Top deck of a round robot, under its lid. Underside z 259; datum: floor under the body's middle, y rearward.

- Posts below, with M4 threads in their tops, entered from above: (±93, ±91), (0, -112), (0, 130).
- Lid posts standing on the deck alone: M4 threads, (±149, 36).
- Waist cover, M3 threads: (±106.1, 106.1), (±114.9, -96.4).
- Laser scanner, M3 screws from below: (±20, -93), (±20, -53).
- Radio card, M3: (42, 0), (42, 44). Port bay, M3: (±53, 145).
- Upright ultrasonic board below the deck: rear face y -130.4, M3 threads at x ±34, z 235.
- Cable grommets, 20 mm holes: (0, -12), (-55, -85), (0, 92).
- A hand must reach plugs below, near (±98, -5). The computer's heat sink, below (-10, 35), needs air.
- Room: radius 178.
- Lid load: 50 N over six posts.
- 60 a year.

Most of what this deck carries is light and screwed flat, so it is a 2 mm disc of 5052 aluminium, 162 mm in radius, laser-cut in one go with every hole.

The ultrasonic board stands upright beneath it. Rather than add brackets, two tabs 12 mm wide are folded down at x ±34, with a hole for a pressed-in nut in each. Open notches in the rim, 18 mm wide, free the tabs for bending.

Two openings of 64 x 110 mm let a hand through to the plugs. They end at x ±130, which leaves 19 mm to the middle of the lid posts at x ±149. Those posts stand 8.7 mm inside the rim; a pressed-in M4 nut needs 7. A 60 x 60 mm opening lets the heat sink's air out. The openings have 16 mm corners.

The corner posts carry the lid's load straight down; the deck itself bends only under the two side posts, about 8 N each if all six share evenly.

The part in build123d (millimetres):

```python
"""Upper deck."""

import math
from build123d import *

DECK_T = 2
BASE_TOP = 112
LOWER_POST = 70
MIDDLE_POST = 75
LOWER_Z = BASE_TOP + LOWER_POST
LOWER_TOP = LOWER_Z + DECK_T
UPPER_Z = LOWER_TOP + MIDDLE_POST
SONAR_FRONT = -144
SONAR_L = 12
SONAR_BOARD_Y = SONAR_FRONT + SONAR_L
LID_SCREWS = [(side * x, y) for x, y in ((93, -91), (149, 36), (93, 91)) for side in (-1, 1)]
SCANNER_Y = -73
BAY_SCREW_X = 53
BAY_SCREW_Y = 145
CORNERS = [(-93, -91), (93, -91), (-93, 91), (93, 91)]
COLUMNS = [*CORNERS, (0, -112)]
REAR_POST = (0, 130)
UPPER_R, SONAR_TAB_X, SONAR_TAB_W, SONAR_SCREW_Z = 162, 34, 12, 235
GROMMET_HOLE = 20
UPPER_GROMMETS = [(0, -12), (-55, -85), (0, 92)]
VENT_AT, VENT = (-16, 40), (60, 60, 16)  # in the upper deck, over the processor's heat sink
HAND_HOLES, HAND_HOLE = [(-98, -5), (98, -5)], (64, 110, 16)  # in the upper deck, over the computer's ports and the lid's socket
PCB_T = 1.6
RADIO_AT = (42, 22)
RADIO_HOLES = 44
SCANNER_HOLES = 40


def around(radius, angle, z=0):
    """A point at that many degrees from the front, toward +x."""
    return Vector(radius * math.sin(math.radians(angle)), -radius * math.cos(math.radians(angle)), z)


def both(*points):
    """Each point, and its mirror image on the left."""
    return [(side * p[0], *p[1:]) for p in points for side in (-1, 1)]


def bent_line(corners, radii, aside=0.0):
    """The edges of a line through corners, each rounded by its radius, and shifted aside to its left."""
    corners = [Vector(p) for p in corners]
    ways = [(b - a).normalized() for a, b in zip(corners, corners[1:])]
    lefts = [Vector(-way.Y, way.X) * aside for way in ways]
    edges, last = [], corners[0] + lefts[0]
    for k, radius in enumerate(radii):
        reach = radius * math.tan(math.radians(ways[k].get_angle(ways[k + 1])) / 2)
        start, end = corners[k + 1] - ways[k] * reach + lefts[k], corners[k + 1] + ways[k + 1] * reach + lefts[k + 1]
        edges += [Edge.make_line(last, start)] if (start - last).length > 1e-4 else []
        edges.append(Edge.make_tangent_arc(start, ways[k], end))
        last = end
    return edges + ([Edge.make_line(last, corners[-1] + lefts[-1])] if (corners[-1] + lefts[-1] - last).length > 1e-4 else [])


def bent_section(corners, thickness, radii=None):
    """Bent sheet, seen along its bends: corners and radii are those of its middle; the usual inside radius is one thickness."""
    left, right = (bent_line(corners, radii or [1.5 * thickness] * (len(corners) - 2), side * thickness / 2) for side in (1, -1))
    return Face(Wire([*left, *right, Edge.make_line(left[0] @ 0, right[0] @ 0), Edge.make_line(left[-1] @ 1, right[-1] @ 1)]))


def facing(point, way):
    """The place at a point whose z runs that way."""
    return Plane(point, z_dir=way).location


def flat(points):
    return [(p.X, p.Y) for p in points]


CLINCH_HOLE = {3: 4.2, 4: 5.4}
CLEAR = {3: 3.4, 4: 4.5, 8: 9}
TIER_SCREWS = flat(around(150, angle) for angle in (-135, -50, 50, 135))
RADIO_POSTS = [(RADIO_AT[0], RADIO_AT[1] + side * RADIO_HOLES / 2) for side in (-1, 1)]
BAY_SCREWS = both((BAY_SCREW_X, BAY_SCREW_Y))
SCANNER_SCREWS = both(*[(SCANNER_HOLES / 2, SCANNER_Y + side * SCANNER_HOLES / 2) for side in (-1, 1)])


def holes(d, points):
    """Round holes of one size, for a plate's sketch."""
    with BuildSketch(mode=Mode.PRIVATE) as some:
        with Locations(*points):
            Circle(d / 2)
    return some.sketch


SONAR_TAB_Y = SONAR_BOARD_Y + PCB_T + DECK_T / 2

root, middle = SONAR_TAB_Y + 3 * DECK_T, UPPER_Z + DECK_T / 2
with BuildPart() as deck:
    with BuildSketch(Plane.XY.offset(UPPER_Z)):
        Circle(UPPER_R)
        with Locations(*both((SONAR_TAB_X, root))):
            RectangleRounded(SONAR_TAB_W + 3 * DECK_T, 50, 1, align=(Align.CENTER, Align.MAX), mode=Mode.SUBTRACT)
        with Locations(*HAND_HOLES):
            RectangleRounded(*HAND_HOLE, mode=Mode.SUBTRACT)
        with Locations(VENT_AT):
            RectangleRounded(*VENT, mode=Mode.SUBTRACT)
        add(holes(CLEAR[4], [*COLUMNS, REAR_POST]), mode=Mode.SUBTRACT)
        add(holes(CLINCH_HOLE[4], LID_SCREWS[2:4]), mode=Mode.SUBTRACT)
        add(holes(CLINCH_HOLE[3], TIER_SCREWS + RADIO_POSTS + BAY_SCREWS), mode=Mode.SUBTRACT)
        add(holes(CLEAR[3], SCANNER_SCREWS), mode=Mode.SUBTRACT)
        add(holes(GROMMET_HOLE, UPPER_GROMMETS), mode=Mode.SUBTRACT)
    extrude(amount=DECK_T)
    for x in (-SONAR_TAB_X, SONAR_TAB_X):  # tabs that carry the sonar board
        extrude(Plane.YZ.offset(x) * bent_section([(root, middle), (SONAR_TAB_Y, middle), (SONAR_TAB_Y, SONAR_SCREW_Z - 6)], DECK_T), amount=SONAR_TAB_W / 2, both=True)
        with Locations(facing((x, SONAR_TAB_Y, SONAR_SCREW_Z), (0, 1, 0))):
            Cylinder(CLINCH_HOLE[3] / 2, 2 * DECK_T, mode=Mode.SUBTRACT)

result = deck.part
```
